When the lid of a clear acrylic reptile box is pushed shut, its rear edge arrives sagging by as much as 3.7 mm and must be lifted to its proper level. This ledge does that, on the rear wall between two side runners whose edges are 366 mm apart. The wall has a groove 1 mm deep, 4.3 mm high and 368.8 mm long with 2 mm corner radii; the ledge's top must lie level with the lid's underside. The lid's lower rear edge already has a 30° ramp 1.5 mm high, and its air holes start 24 mm from the wall when shut. The ledge should also stiffen the wall against bowing. A leaning hand can press 100 N on 100 mm of its length. Make 2,000 a year.

The lid's own ramp takes 1.5 mm of the 3.7 mm sag, so the ledge must take at least 2.2 mm. I give it a ramp 3 mm high along its upper front edge, also at 30°, so the two faces slide on each other. Together they take 4.5 mm.

The ramp runs back 5.2 mm. On a strip 16 mm wide, with 1 mm in the groove, 9.8 mm of flat top remains for the shut lid. The ledge stands 15 mm out, well clear of the air holes. A leaning hand bends it by 1 N/mm × 9.8 mm, or 3.7 MPa at the wall.

It is 364.8 mm long, 0.6 mm short of each runner. Its width lies along the direction in which the wall would bow, which makes it a stiff rib.

The strip is laser cut from 4 mm extruded acrylic, then the ramp is routed.

The part in CadQuery (millimetres):

```python
"""End ledge."""

import math

import cadquery as cq

WIDTH = 400
SHEET = 4  # every made piece is cut from this extruded acrylic sheet, 3.8 to 4.2 thick (ISO 7823-2)
INNER_WIDTH = WIDTH - 2 * SHEET
HOUSING_DEPTH = 1
END_GAP = 0.6  # at each end of the ledge, so that it always goes between the runners
RUNNER_WIDTH = 14
LEDGE_WIDTH = 16
HOUSED_X = INNER_WIDTH / 2 + HOUSING_DEPTH
LEDGE_LENGTH = 2 * (HOUSED_X - RUNNER_WIDTH - END_GAP)
LEDGE_RAMP = 3
RAMP_ANGLE = 30

ramp_run = LEDGE_RAMP / math.tan(math.radians(RAMP_ANGLE))

ledge = (
    cq.Workplane("YZ")
    .polyline(
        [
            (-LEDGE_WIDTH / 2, 0),
            (LEDGE_WIDTH / 2, 0),
            (LEDGE_WIDTH / 2, SHEET),
            (-LEDGE_WIDTH / 2 + ramp_run, SHEET),
            (-LEDGE_WIDTH / 2, SHEET - LEDGE_RAMP),
        ]
    )
    .close()
    .extrude(LEDGE_LENGTH / 2, both=True)
)

result = ledge
```
